A driverless truck has a flat steel deck cover, 3 mm thick, that a fitter removes for service. The cover rests on the rim of a 3 mm upright wall. These brackets hold it down and in place; they carry none of its weight.

Requirements, measured from the cover's underside:
- Each bracket belongs to the cover and lies against the wall's inner face.
- M4 screws come through the wall from outside, 17 mm below the cover's underside.
- At two places there are two screws, 116 mm apart. At the third there are three, 58 mm apart.
- Nobody can reach behind the wall once the cover is on.
- The cover is lifted 32 mm before it slides away, and the bracket must then clear the rim.
- Indoor use, 180 pieces a year. One shape for all three places is preferred.

The screws are driven blind, so the threads must stay in the bracket. I fold an angle from 2 mm DC01, laser-cut, with an inside radius of 2. The 22 mm leg is welded under the cover and the 27 mm leg lies flat on the wall.

Two millimetres of sheet is too thin for a good M4 thread. The upright leg therefore has 5.4 mm holes for pressed-in M4 nuts, 17 below the top face. That leaves 10 mm of sheet under each hole's centre, and the nut stays clear of the bend.

Three holes at 58 pitch serve every place: the two outer ones are 116 apart, and the middle one stays empty where only two screws come. One part then covers all three positions. At 140 long there are 12 mm beyond the outer holes' centres. The leg hangs 27 below the cover, so a 32 mm lift frees it.

The part in build123d (millimetres):

```python
"""Deck bracket. The origin is the middle hole's centre, on the face that lies against the wall; y points up, z outward through the wall. The cover's underside is at y = 17."""

from build123d import *

UP = (0, 0, 1)
DOWN = (0, 0, -1)
FORE = (1, 0, 0)
LEFT = (0, 1, 0)
ON_BASE = (Align.CENTER, Align.CENTER, Align.MIN)
THIN = 2
SHEET = 3
CLINCH = {3: (4.2, 6.3, 1.5), 4: (5.4, 7.9, 2)}  # hole, body, height
DECK_Z = 205
RIM_Z = DECK_Z - SHEET
DECK_SCREW_Z = 185
DECK_SCREW_PITCH = 58
DECK_BRACKET = (140, 22, 27)


def at(origin, z_dir=UP, x_dir=None):
    """The place at origin whose z axis is z_dir."""
    return Location(Plane(origin, x_dir or (LEFT if abs(z_dir[0]) > 0.99 else FORE), z_dir))


def outline(corners):
    """A polygon; a corner's third value is its radius."""
    points = [c[:2] for c in corners]
    turning = sum(a[0] * b[1] - a[1] * b[0] for a, b in zip(points, points[1:] + points[:1]))
    with BuildSketch() as sketch:
        Polygon(*(points if turning > 0 else points[::-1]), align=None)
        for u, v, *radius in corners:
            if radius and radius[0]:
                fillet(sketch.vertices().sort_by_distance((u, v, 0))[0], radius[0])
    return sketch.sketch


def shifted(points, by, closed=False):
    """The line that runs beside points, by so much to their left."""
    p, out = [Vector(*c[:2]) for c in points], []
    for i, here in enumerate(p):
        ways = [(b - a).normalized() for a, b, there in ((p[i - 1], here, closed or i > 0), (here, p[(i + 1) % len(p)], closed or i < len(p) - 1)) if there]
        a, b = (Vector(-w.Y, w.X) for w in (ways[0], ways[-1]))
        corner = here + (a + b) * (by / (1 + a.dot(b)))
        out.append((corner.X, corner.Y))
    return out


def folded(path, t):
    """The section of a folded sheet. path is one face, t the thickness to its left, a corner's third value the inside radius."""
    near, far = [], []
    for i, (c, other) in enumerate(zip(path, shifted(path, t))):
        radii = (0, 0)
        if len(c) > 2:
            a, b = path[i - 1], path[i + 1]
            turn = (c[0] - a[0]) * (b[1] - c[1]) - (c[1] - a[1]) * (b[0] - c[0])
            radii = (c[2] + abs(t), c[2]) if turn * t > 0 else (c[2], c[2] + abs(t))
        near.append((*c[:2], radii[0]))
        far.append((*other, radii[1]))
    return outline(near + far[::-1])


def raise_from(plane, sketch, start, end, mode=Mode.ADD):
    """Extrudes a sketch that lies on plane from start to end along the plane's normal."""
    extrude(plane.offset(start) * sketch, end - start, dir=plane.z_dir, mode=mode)


def drill(starts, along, d, depth, sink=0):
    """Holes from the points starts; sink is the diameter of a 90 degree countersink."""
    with Locations(*[at(p, along) for p in starts]):
        Cylinder(d / 2, depth, align=ON_BASE, mode=Mode.SUBTRACT)
        if sink:
            Cone(sink / 2, d / 2, (sink - d) / 2, align=ON_BASE, mode=Mode.SUBTRACT)


length, width, height = DECK_BRACKET
top = RIM_Z - DECK_SCREW_Z
with BuildPart() as bracket:
    raise_from(Plane.YZ, folded([(top - height, 0), (top, 0, THIN), (top, -width)], -THIN), -length / 2, length / 2)
    drill([(k * DECK_SCREW_PITCH, 0, 0) for k in (-1, 0, 1)], DOWN, CLINCH[4][0], THIN)

result = bracket.part
```
